- Bearing for the bucket's pivot, and for that of its linkage, on a model excavator.
- Housing: a steel tube welded into the stick, reamed to 8 mm and 32.4 mm long. One bush goes in at each end, flush.
- Pin: hardened and ground stainless steel, 4.95 mm.
- The moving plates stand 0.3 mm off the tube's ends.
- Slow swinging through up to 150 degrees, thousands of times, in damp sand with a drop of oil.
- Load on each bush: about 340 N at full oil pressure, and 940 N on rare occasions when the bucket is rammed into the ground.
- It must be replaceable when worn.
- Two pivots to a machine, so 800 a year.

The pin is hard and costly to make, so the bush should be the part that wears. Brass C360 turns quickly from bar and runs well on hardened steel with little oil.

At 8 mm long, it spreads 340 N over 5 x 8 mm, which is 8.5 N/mm², and the rare 940 N gives 23.5. Two such bushes leave 16.4 mm of the tube free between them, room for oil, and sit as far apart as the tube allows, which keeps the bucket from rocking.

The outside is 8.05 mm, a heavy press fit in the 8 mm bore: it takes a vice or an arbor press, and the brass yields a little but still grips. It needs no collar: the plates beside it are only 0.3 mm away and couldn't let it out. Both edges are broken by 0.2 mm, so it starts straight from either end.

Pressing closes the 5 mm bore by about 0.04 mm. The pair is therefore reamed through together in the tube, which also lines them up and leaves the pin 0.05 mm of play.

A worn bush can't be knocked out through its twin, whose bore is just as narrow. But 5 mm is the tapping size for M6: the first bush is tapped and drawn out with a screw, through a sleeve that stands on the tube's end. The second is then driven out from behind.

The part in build123d (millimetres):

```python
"""Wrist bush."""

import math
from build123d import *

PIN_D = 5
BOSS_BORE = 8
BUSH_L = 8


def polar(radius, degrees, centre=(0, 0)):
    return centre[0] + radius * math.cos(math.radians(degrees)), centre[1] + radius * math.sin(math.radians(degrees))


def heading(a, b):
    return math.degrees(math.atan2(b[1] - a[1], b[0] - a[0]))


def turning(a, b, c):
    return (heading(b, c) - heading(a, b) + 180) % 360 - 180


def path(points, closed=False):
    """Lines through (x, y) points; a third number rounds that corner."""
    corners, edges = [], []
    for k, p in enumerate(points):
        if len(p) < 3:
            corners.append([p])
            continue
        a, c = points[k - 1], points[(k + 1) % len(points)]
        turn = turning(a, p, c)
        back = p[2] * math.tan(math.radians(abs(turn) / 2))
        middle = polar(math.hypot(back, p[2]) - p[2], heading(a, p) + turn / 2 + math.copysign(90, turn), p)
        corners.append([polar(back, heading(p, a), p), middle, polar(back, heading(p, c), p)])
    for k, corner in enumerate(corners):
        if len(corner) == 3:
            edges.append(Edge.make_three_point_arc(*corner))
        if closed or k + 1 < len(corners):
            edges.append(Edge.make_line(corner[-1], corners[(k + 1) % len(corners)][0]))
    return Wire(edges)


def outline(points):
    """A face inside those points, looking up +Z."""
    area = sum(a[0] * b[1] - b[0] * a[1] for a, b in zip(points, points[1:] + points[:1]))
    return Face(path(points if area > 0 else points[::-1], closed=True))


def half_section(points):
    """(radius, z) points as the face to revolve about Z."""
    return Plane.XZ * outline(points)


def sleeve(outside, bore, z0, z1, edge=0.3):
    """Half section of a plain ring with broken edges."""
    a, b = bore / 2, outside / 2
    return half_section([(a + edge, z0), (b - edge, z0), (b, z0 + edge), (b, z1 - edge), (b - edge, z1), (a + edge, z1), (a, z1 - edge), (a, z0 + edge)])


bore = PIN_D

with BuildPart() as ring:
    revolve(sleeve(BOSS_BORE + 0.05, bore, 0, BUSH_L, 0.2))

result = ring.part
```
